Each side of a robot's shoulder is closed by a cast cover, and the joint must hold up to 0.1 bar of air inside against solvent spray and wiping outside. Design the seal; the same one should serve left and right.

Measured from the shoulder axis, y forward and z up:
- The joint's outer edge is a band drawn round four circles: centre 0/0, radius 66; −75/−56, radius 24; −91/−126, radius 22; −32/−126, radius 22. It is cut off level at z −134.
- Both faces are machined, with bosses round the screws. Inside that edge the shoulder's land is 6 mm wide; the cover's rim reaches in only 4.8 mm, and 3.8 mm along the level foot.
- M4 screws at −46.5/40.5, 31.5/53, 56/−25.5, −17/−124, −104/−124 and −82/−38.
- The cover's screw seats allow for a seal 0.8 mm thick when tightened.
- Covers come off for repairs.

A robot takes two, so 800 a year.

Solvent rules out most rubbers, so the sheet is FKM. It withstands white spirit, toluene and xylene, but swells badly in ketones and esters such as acetone, MEK and butyl acetate, which many thinners contain. A booth that sprays or wipes with these needs the same seal cut from FFKM. A 1 mm sheet squeezed to 0.8 gives up a fifth of its thickness, enough to take up the machined faces. A steel-rule die cuts it in one stroke, and because the sheet is flat, turning it over makes the other hand.

The outline stays 1.5 mm inside the joint's edge, which keeps the rubber from the cloth. Rubber keeps its volume. With only 0.4 mm, the cover's rim would press on the outer 4.4 mm of a 5.6 mm band; squeezed to 0.8, this part would spread to 5.5 mm, about 0.55 mm to each side, and stand some 0.15 mm out of the joint. With 1.5 mm the band is 4.5 mm wide, and the rim presses on 3.3 mm of it, which spreads by about 0.4 mm to each side and ends some 1.1 mm inside the edge. Along the foot only 2.3 mm is pressed. Squeezed by a fifth, the rubber pushes back with about 1 MPa, a hundred times the 0.1 bar inside, so this still seals. The band fills the rest of the 6 mm land and swells to a 6 mm radius round each screw. The sealing line therefore runs inside the screws, and air cannot escape through their holes.

Three of the screws sit about 3 mm from the seal's outer edge. A round hole there would leave a strip under 1 mm wide, which tears in the die or when the cover comes off. These holes are opened to the edge as slots. The other three have enough rubber round them and stay closed.

The model, in build123d:

```python
"""Shoulder gasket, lying flat: x is the brief's y and y its z, but measured from the robot's upright axis (J1) and its mounting face.
The shoulder axis (J2) lies at x 60, y 330."""

import math
from typing import NamedTuple
from build123d import *

SHOULDER_Z = 330  # mounting face to J2
SHOULDER_Y = 60  # J1 to J2
STOCK = 2  # machining stock on cast faces and in cored bores
GASKET_SHEET = 1
RIM = 6  # width of the shoulder's sealing land; the cover's rim is narrower
LEAD_IN = 0.5  # chamfer at the mouth of a bored seat
PITCH = {3: 0.5, 4: 0.7, 5: 0.8, 6: 1, 10: 1.5, 13.16: 1.337}
CLEAR = {3: 3.4, 4: 4.5, 5: 5.5, 6: 6.6, 10: 11}
CHEEK_IN = 50
SEAM = 86
SIDE = 105
CHEEK_R = 66
CHEEK_FOOT = 196
SHOULDER_SCREWS = [(13.5, 370.5), (91.5, 383), (116, 304.5), (43, 206), (-44, 206), (-22, 292)]
SLOT_PLAY = (1, 0.02)  # of a dowel that only clocks a piece, along and across its slot
ABOVE = (Align.CENTER, Align.CENTER, Align.MIN)


class Facing(NamedTuple):
    """A rectangle of stock that is milled away down to its place."""
    place: Location
    size: tuple
    depth: float = 2 * STOCK


class ShimSeat(NamedTuple):
    """A shallow slot with round ends, milled along a rib. Its place lies on the face, with its x along the rib."""
    place: Location
    size: tuple
    depth: float


class PinSlot(NamedTuple):
    """Takes a dowel of diameter d. Its place lies on the face, with its x in line with the pilot or the dowel that locates the piece."""
    place: Location
    d: float
    depth: float

    @property
    def size(self):
        return self.d + sum(SLOT_PLAY), self.d + SLOT_PLAY[1]


def tap_drill(d):
    return round(d - PITCH[d], 1)


def cut_holes(holes):
    """Cuts a table of holes and faced places from the part that is being built."""
    for h in holes:
        if isinstance(h, Facing):
            with Locations(h.place):
                Box(*h.size, h.depth, align=ABOVE, mode=Mode.SUBTRACT)
            continue
        if isinstance(h, (PinSlot, ShimSeat)):
            length, width = h.size
            add(prism(h.place, band([(side * (length - width) / 2, 0, width / 2) for side in (-1, 1)]), -h.depth, 0.5), mode=Mode.SUBTRACT)
            continue
        r = h.d / 2
        profile = {"tap": lambda: [(r, 0.5), (r, -h.depth), (tap_drill(h.d) / 2, -h.depth), (tap_drill(h.d) / 2, -h.depth - 3 * PITCH[h.d])],
                   "fit": lambda: [(r + LEAD_IN, 0.5), (r + LEAD_IN, 0), (r, -LEAD_IN), (r, -h.depth)],
                   "sink": lambda: [(r, 0.5), (r, 0), (r - h.depth, -h.depth)],
                   "face": lambda: [(r, h.depth), (r, 0)],
                   "groove": lambda: [(r, 0), (r, -h.depth)],
                   "collar": lambda: [(r + 8, h.depth), (r + 8, 0)]}.get(h.kind, lambda: [(r, 0.5), (r, -h.depth)])()
        core = r if h.kind == "collar" else 0
        with Locations(*h.places):
            add(spun([(core, profile[0][1]), *profile, (core, profile[-1][1])]), mode=Mode.SUBTRACT)


def spun(profile):
    """The solid that a closed (r, z) profile sweeps about z."""
    return Solid.revolve(Face(Wire.make_polygon([(r, 0, z) for r, z in profile])), 360, Axis.Z)


def band(discs, inset=0):
    """The outline that a band takes round discs (u, v, radius), listed anticlockwise; toward a disc without radius it is bowed out."""
    discs = [(Vector(u, v), r and r - inset) for u, v, r in discs]
    pairs = list(zip(discs, discs[1:] + discs[:1]))
    normals = [(b - a).normalized().rotate(Axis.Z, -math.degrees(math.acos((r - s) / (b - a).length))) for (a, r), (b, s) in pairs]
    edges = []
    for ((a, r), (b, s)), before, after in zip(pairs, normals[-1:] + normals, normals):
        turn = math.degrees(math.atan2(before.cross(after).Z, before.dot(after))) % 360
        if not r:
            edges.append(Edge.make_tangent_arc(edges[-1] @ 1, edges[-1] % 1, b + after * s))
            continue
        edges.append(Edge.make_three_point_arc(a + before * r, a + before.rotate(Axis.Z, turn / 2) * r, a + after * r))
        if s:
            edges.append(Edge.make_line(a + after * r, b + after * s))
    return Wire(edges)


def prism(frame, outline, z0, z1):
    return Solid.extrude(Face(outline), (0, 0, z1 - z0)).moved(frame * Pos(0, 0, z0))


def toward_edge(outline, at):
    """The distance from a point to an outline, and the angle at which this lies."""
    v = outline.closest_points(Vertex(*at, 0))[0] - Vector(*at)
    return v.length, math.degrees(math.atan2(v.Y, v.X))


def gasket_outline(outside, inside, screws, thread, clear=0):
    """The seal runs inside its screws, clear of a diameter about its origin; a hole that would leave a web under 3.1 is opened toward the edge."""
    with BuildSketch() as window:
        add(Face(inside))
        with Locations(*screws):
            Circle(thread + 2, mode=Mode.SUBTRACT)
        if clear:
            Circle(clear / 2)
    with BuildSketch() as outline:
        add(Face(outside))
        add(window.sketch, mode=Mode.SUBTRACT)
        for at in screws:
            distance, angle = toward_edge(outside, at)
            with Locations(Pos(*at) * Rot(0, 0, angle)):
                Circle(CLEAR[thread] / 2, mode=Mode.SUBTRACT)
                if distance < CLEAR[thread] / 2 + 3.1:
                    Rectangle(10, CLEAR[thread], align=(Align.MIN, Align.CENTER), mode=Mode.SUBTRACT)
    return outline.sketch


def cheek(x, inset=0):
    """Side outline of the shoulder and its cover at a distance x from the robot's middle: toward the outside its foot narrows."""
    t = (abs(x) - CHEEK_IN) / (SIDE - CHEEK_IN)
    return band([(-39 + 28 * t**3, 204, 22), (40 - 28 * t**2, 204, 22), (SHOULDER_Y, SHOULDER_Z, CHEEK_R), (-15, 274, 24)], inset)


def shoulder_gasket_outline():
    def trimmed(inset):
        return (Face(cheek(SEAM, inset)) & Pos(0, CHEEK_FOOT + inset + 200) * Rectangle(400, 400)).face().outer_wire()
    return gasket_outline(trimmed(1.5), trimmed(RIM), SHOULDER_SCREWS, 4)  # squeezed, the rubber spreads by 0.4 and stays inside the joint


outline = shoulder_gasket_outline()
outline = outline
thickness = GASKET_SHEET
holes = ()

with BuildPart() as piece:
    extrude(outline, thickness)
    cut_holes(holes)

result = piece.part
```
